- Closes the service opening in the pedestal of a palletizing robot. Fitters take it off to reach a 1.5 kW servo motor, which hangs inside and needs cooling air.
- Datum: the centre of the opening. The opening is 240 mm wide and 280 mm high, in a flat upright wall 4 mm thick.
- The wall has six M4 threads, at 132 mm to each side and at heights of -152, 0 and +152 mm.
- Another plate on the wall begins 165 mm to the right of the centre.
- It carries no load beyond its own weight and an occasional knock.
- Dry hall with carton dust, behind a fence.
- 20 a year.

The cover only has to close a hole, let air through and come off easily. Flat DC01 sheet, 2 mm thick, does that: cut by laser and powder-coated, with no folds.

It measures 280 x 320 mm, so it laps the opening by 20 mm all round. The threads lie 12 mm outside the opening and 8 mm inside the cover's edge. To the right, 25 mm stay free before the next plate. Six 4.5 mm holes give the M4 screws some play.

For the motor's air there are two rows of ten upright slots, 44 x 6 mm, one near the top and one near the bottom. Warm air can leave through the upper row while cool air enters below. Together they open about 5100 mm². The laser cuts them in the same run as the outline. They don't keep fine dust out, which is the price of cooling without a fan.

CAD program (CadQuery, mm):

```python
"""Hatch cover."""

import cadquery as cq

CLEAR = {4: 4.5, 5: 5.5, 6: 6.6, 8: 9, 10: 11, 12: 13.5}


def grid(xs, ys):
    return [(x, y) for x in xs for y in ys]


def pair(half, middle=0):
    return (middle - half, middle + half)


hatch_w = 240
hatch_h = 280
hatch_t = 2
hatch_spots, hatch_vent_spots = grid(pair(132), (-152, 0, 152)), grid(range(-90, 91, 20), pair(100))
panel_lap = 20

cover = (
    cq.Workplane("XY")
    .box(hatch_w + 2 * panel_lap, hatch_h + 2 * panel_lap, hatch_t, centered=(True, True, False))
    .edges("|Z")
    .fillet(8)
    .faces(">Z")
    .workplane(origin=(0, 0, 0))
    .pushPoints(hatch_vent_spots)
    .slot2D(44, 6, 90)  # cooling air for the slew motor
    .cutThruAll()
    .faces(">Z")
    .workplane(origin=(0, 0, 0))
    .pushPoints(hatch_spots)
    .hole(CLEAR[4])
)

result = cover
```
